A robot finger turns on this bracket, which stands on the hand's knuckle bar. With the origin mid-way along the pivot axis, x along it, y to the palm and z to the fingertip, the mating parts are: a 3 mm pin in two flanged bushes (4 mm outside, 2.5 long, flange 5 × 0.5); a finger fork 11.72 wide that also holds a 0.76 washer on each side; a 3.42 thick link with a 2 mm pin at y -4.5, z 7 and an eye of 2.2 radius; and the bar's seat at z -4.5, with a wall at y -6.2, an M2.5 screw at y -3.7 and 2 mm dowels at x ±3.2 beside it, all three reaching 3.5 above the seat. The pivot is pressed toward the seat with 690 N while the link pulls away with 283 N, a flat sensor lead rises from the seat at y 2.8, and 1,200 are needed a year for dry rooms.

Two bores must stay parallel under several hundred newtons, and 1,200 a year doesn't justify a forging tool. The bracket is milled from 7075, with the outline and both bores cut from one side.

It is 10 mm wide: fork less washers is 10.2, which leaves 0.2 of end play. The bush flanges sit flush in recesses 0.5 deep.

Above z 4.6 the body narrows to 8.8, so that the link pin's head and clip fit inside the fork. A 3.7 slot takes the link and leaves two cheeks of 2.55 for its pin. The top ends at z 9.4, with 1.4 of metal over the pin's hole.

The screw's thread is blind, 5.4 deep, and sits at the back, where the link lifts. The dowel holes are 2.05 wide and 3.9 deep, a slip fit that lets the finger come off. At the seat the front edge stops at y 1.5 and slopes outward, which gives the lead its way up.

The part in build123d (millimetres):

```python
"""Knuckle bracket."""

import math
from collections import namedtuple
from build123d import *

TONGUE_W = 8.8
BRACKET_W = 10
SLOT_W = 3.7
BUSH_D = 4
BUSH_FLANGE_D = 5
BUSH_FLANGE_T = 0.5
PIN_D = 2
LINK_FOOT = (-4.5, 7)
LINK_EYE = 2.2
SEAT_Z = -4.5
BAR_WALL = -6.2
BRACKET_SCREW_Y = -3.7
BRACKET_DOWEL_X = 3.2
SCREW_D = 4
LEAD = 0.7
LAY_BUSH_L = 1.5
MOTOR_NOSE_D = 5.5
NOSE_D = 10
NOSE_PITCH = 0.5
PITCH = {1.6: 0.35, 2: 0.4, 2.5: 0.45, 3: 0.5, SCREW_D: LEAD, MOTOR_NOSE_D: NOSE_PITCH, NOSE_D: NOSE_PITCH}
LEAD_IN = 0.3
DOWEL_SLIP = PIN_D + 0.05
UP = (0, 0, 1)
RIGHT = (1, 0, 0)


def spot(frame, *point):
    return (frame * Pos(*point)).position


def way(frame, direction):
    return spot(frame, *direction) - frame.position


def facing(at, out, across=None):
    return Location(Plane(at, x_dir=across, z_dir=out))


def outline(*corners):
    """A flat face through corners (u, v) or (u, v, radius)."""
    points, arcs = [Vector(c[0], c[1]) for c in corners], []
    for k, (p, c) in enumerate(zip(points, corners)):
        a, b = (points[k - 1] - p).normalized(), (points[(k + 1) % len(points)] - p).normalized()
        half, r = math.radians(a.get_angle(b)) / 2, c[2] if len(c) > 2 else 0
        centre = p + (a + b).normalized() * r / math.sin(half) if r else p
        arcs.append([p + a * r / math.tan(half), centre - (a + b).normalized() * r if r else None, p + b * r / math.tan(half), centre])
    for before, arc in zip(arcs[-1:] + arcs[:-1], arcs[:]):
        if (before[3] - arc[3]).length < 1e-6:  # two corners that make one arc
            arc[:2] = before[0], before[2]
            arcs.remove(before)
    edges = [Edge.make_three_point_arc(*arc[:3]) for arc in arcs if arc[1] is not None]
    edges += [Edge.make_line(a[2], b[0]) for a, b in zip(arcs, arcs[1:] + arcs[:1]) if (a[2] - b[0]).length > 1e-6]
    face = Face(Wire(edges))
    return face if face.normal_at().Z > 0 else -face


def prism(face, axis, low, high):
    """A face drawn in (y, z), (x, z) or (x, y), extruded along "x", "y" or "z"."""
    plane = {"x": Plane.YZ.offset(low), "y": Plane.XZ.offset(-high), "z": Plane.XY.offset(low)}[axis]
    return Solid.extrude(plane * face, plane.z_dir * (high - low))


def block(x, y, z):
    return Solid.make_box(x[1] - x[0], y[1] - y[0], z[1] - z[0], Plane((x[0], y[0], z[0])))


def lathe(*corners):
    """A solid of revolution about z from corners (r, z)."""
    return Solid.revolve(Plane.XZ * outline(*corners), 360, Axis.Z)


def both(width):
    return -width / 2, width / 2


Bore = namedtuple("Bore", "at along d depth kind", defaults=["drill"])


def drill_depth(bore):
    return bore.depth + 2 * PITCH[bore.d] if bore.kind == "blind tap" else bore.depth


def lead_in(bore):
    """The link pin's reamed bore is chamfered; a bush is led in by the seat of its flange."""
    return "ream" in bore.kind and "square" not in bore.kind and bore.d != BUSH_D and bore.depth > LAY_BUSH_L


def drill(bores):
    """Cuts the bores out of the part that is being built."""
    tools = []
    for b in bores:
        r = b.d / 2
        core = r - PITCH[b.d] / 2 if b.kind == "blind tap" else r
        floor = [(core, drill_depth(b)), (0, drill_depth(b) + 0.6 * core)] if "blind" in b.kind else [(0, b.depth)]
        side = [(r, 0), (r, b.depth), (core, b.depth)] if b.kind == "blind tap" else [(r, 0)] if b.kind == "blind" else [(r, 0), (r, b.depth)]
        if lead_in(b):
            side = [(r + LEAD_IN, 0), (r, LEAD_IN), *side[1:]]
        tools.append(facing(b.at, b.along) * (lathe((0, 0), (r, 0), (0, r)) if b.kind == "sink" else lathe((0, 0), *side, *floor)))
    add(tools, mode=Mode.SUBTRACT)


def bush_bores(frame, width, proud=0.0):
    """A bore along x for two flanged bushes, with the seats on which their flanges stop."""
    seats = [Bore((side * width / 2, 0, 0), (-side, 0, 0), BUSH_FLANGE_D + 0.2, BUSH_FLANGE_T - proud, "flat") for side in (-1, 1)]
    return carried(frame, [Bore((-width / 2, 0, 0), RIGHT, BUSH_D, width, "ream"), *seats])


def carried(frame, bores):
    return [b._replace(at=tuple(spot(frame, *b.at)), along=tuple(way(frame, b.along))) for b in bores]


BRACKET_HOLES = [*bush_bores(Location(), BRACKET_W), Bore((-TONGUE_W / 2, *LINK_FOOT), RIGHT, PIN_D, TONGUE_W, "ream"),
                 Bore((0, BRACKET_SCREW_Y, SEAT_Z), UP, 2.5, 5.4, "blind tap"),
                 *(Bore((side * BRACKET_DOWEL_X, BRACKET_SCREW_Y, SEAT_Z), UP, DOWEL_SLIP, 3.9, "blind") for side in (-1, 1))]

back, top = BAR_WALL + 0.1, LINK_FOOT[1] + 2.4
with BuildPart() as part:
    add(prism(outline((back + 1, SEAT_Z), (1.5, SEAT_Z), (3.8, -2.2, 3.2), (3.8, 3.6, 3.6), (-2.1, 3.6, 1.7), (-2.1, top, 2.4), (-6.9, top, 2.4),
                      (-6.9, 4.5, 3),
                      (back, 0.5, 3), (back, SEAT_Z + 1)), "x", *both(BRACKET_W)))
    for side in (-1, 1):
        add(block(sorted((side * TONGUE_W / 2, side * BRACKET_W)), (-9, 5), (4.6, 12)), mode=Mode.SUBTRACT)
    add(block(both(SLOT_W), (-9, 5), (LINK_FOOT[1] - LINK_EYE - 0.3, 12)), mode=Mode.SUBTRACT)
    drill(BRACKET_HOLES)

result = part.part
```
